Needed: 600 a year of the seat that carries 24 vials in a rack and stops them turning. Measure from the nest surface at the rack's centre; x along, y across.

1. Vials stand at height 4.5 mm, 6 x 4 at 18 mm pitch, centred. Each foot is a skirt 9 mm inside and 3.5 mm deep, with four or six full-depth ribs up to 1 mm thick, running in 2 mm or more.
2. Each vial brings 0.3 N m, either way. All 24 together bring 50 N down; sag 0.5 mm at most.
3. The seat is held between two 316L walls, 1 mm thick, inner faces at y ±41.74. Up to height 6.5 mm the walls end at x ±61.68. The -y wall has a notch at its foot, 51 mm long, centred, 5.5 mm high.
4. The seat must fill the nest's 127.76 x 85.48 mm footprint at the corners, below the 6 mm tops of its locators.
5. Clear a key at the -y edge: 48 mm long, centred, 4.5 mm high, reaching in to y -37.74.
6. Spills drain; autoclaved at 121 °C.

Torque decides the shape. Two teeth 6.6 mm apart take 300 / 6.6 = 45 N each, which calls for metal. I use 1 mm 316L, which welds to the walls. A plain plate of it sags 0.19 mm under 50 N; with the openings I estimate 0.33 mm, to be tested.

Each pair of teeth is bent up from one 9.6 x 5 mm opening. The blank is laser cut with the teeth flat, and a comb die raises all 48 in one stroke. A tooth is 2 mm wide, so six 1 mm ribs just fit at nominal size, and its upright corners clear the skirt by 0.57 mm. Upright flanks 1.8 mm high take the torque; the point above turns a rib aside.

Four ears with R2 corners reach past the wall ends to the full footprint, with 0.15 mm of play. Eight 8 mm lands meet the walls for welding, with drains at least 1.5 mm wide between them. A recess 51 mm long, back to y -36.74, clears the key by 1 mm.

The part in build123d (millimetres):

```python
"""Floor. Toothed plate between the walls. Origin: the middle of its underside; the recess is at -y."""

from build123d import *

LENGTH, WIDTH = 127.76, 85.48       # ANSI/SLAS 1 microplate footprint
T = 1                               # sheet
COLUMNS, ROWS, PITCH = 6, 4, 18
BEND_R = 1                          # inside
RELIEF_W = 1.5                      # cut on each side of a tooth
STEP_W = 2.2                        # from the footprint's end to the walls' lower end
NOTCH_L = 51
CORNER_R = 1
LAND_L = 8                          # four lands touch each wall, set the rack's width and take the welds
DRAIN_W = 1.5                       # open gap to the wall between the lands
EAR_PLAY = 0.15                     # to each wall end
EAR_R = 2                           # corners of the microplate footprint
RECESS_IN = 6                       # behind the notch, from the wall's outside
TOOTH_SPAN = 6.6                    # between the middle planes of a pair
TOOTH_W, TOOTH_H = 2, 3
POINT_H, TIP_R = 1.2, 0.3           # the point turns a rib aside, the upright flanks take the torque
FLOOR_W = WIDTH - 2 * T
EAR_X = LENGTH / 2 - STEP_W + EAR_PLAY      # where an ear begins
DRAIN_L = EAR_X - NOTCH_L / 2 - 2 * LAND_L  # the outer drains; the middle one is as long as the notch
DRAIN_X = (EAR_X + NOTCH_L / 2) / 2
ROOT_W = TOOTH_W + RELIEF_W                 # where a tooth leaves the floor
OPENING_L, OPENING_W = TOOTH_SPAN + T + 2 * BEND_R, ROOT_W + RELIEF_W
ON_EDGE = (Align.CENTER, Align.MIN)


def make_teeth():
    """Two pointed teeth, bent up at the ends of one opening in the floor."""
    with BuildPart() as teeth:
        # bent section
        with BuildSketch(Plane.XZ):
            with Locations((OPENING_L / 2, T + BEND_R)):
                Circle(BEND_R + T)
                Circle(BEND_R, mode=Mode.SUBTRACT)
                Rectangle(BEND_R + T, BEND_R + T, align=Align.MAX, mode=Mode.INTERSECT)
            with Locations((TOOTH_SPAN / 2, T + BEND_R)):
                Rectangle(T, TOOTH_H - BEND_R, align=ON_EDGE)
            mirror(about=Plane.YZ)
        extrude(amount=ROOT_W / 2, both=True)

        # a round-ended relief on each side leaves the root wider than the tooth
        with BuildSketch():
            with GridLocations(0, ROOT_W, 1, 2):
                SlotOverall(OPENING_L, RELIEF_W)
        extrude(amount=T + TOOTH_H, mode=Mode.SUBTRACT)

        # above the floor, only the pointed outline stays
        with BuildSketch(Plane.YZ) as outline:
            shoulder = T + TOOTH_H - POINT_H
            Polygon((-TOOTH_W / 2, 0), (TOOTH_W / 2, 0), (TOOTH_W / 2, shoulder), (0, T + TOOTH_H),
                    (-TOOTH_W / 2, shoulder), align=None)
            fillet(outline.vertices().sort_by(Axis.Y)[-1], TIP_R)
            Rectangle(ROOT_W, T, align=ON_EDGE)
        extrude(amount=OPENING_L / 2, both=True, mode=Mode.INTERSECT)
    return teeth.part


with BuildPart() as floor:
    with BuildSketch():
        RectangleRounded(LENGTH, WIDTH, EAR_R)
        # the walls pass between the ears
        with GridLocations(0, WIDTH, 1, 2):
            Rectangle(2 * EAR_X, WIDTH - FLOOR_W, mode=Mode.SUBTRACT)
        # drains, which leave the lands standing
        with GridLocations(0, FLOOR_W, 1, 2):
            Rectangle(NOTCH_L, 2 * DRAIN_W, mode=Mode.SUBTRACT)
            with GridLocations(2 * DRAIN_X, 0, 2, 1):
                RectangleRounded(DRAIN_L, 2 * DRAIN_W, CORNER_R, mode=Mode.SUBTRACT)
        # recess
        with Locations((0, -WIDTH / 2)):
            Rectangle(NOTCH_L, 2 * RECESS_IN, mode=Mode.SUBTRACT)
        # the openings that the teeth come out of
        with GridLocations(PITCH, PITCH, COLUMNS, ROWS):
            RectangleRounded(OPENING_L, OPENING_W, RELIEF_W / 2, mode=Mode.SUBTRACT)
    extrude(amount=T)

    # a pair of teeth under every vial
    with GridLocations(PITCH, PITCH, COLUMNS, ROWS):
        add(make_teeth())

result = floor.part
```
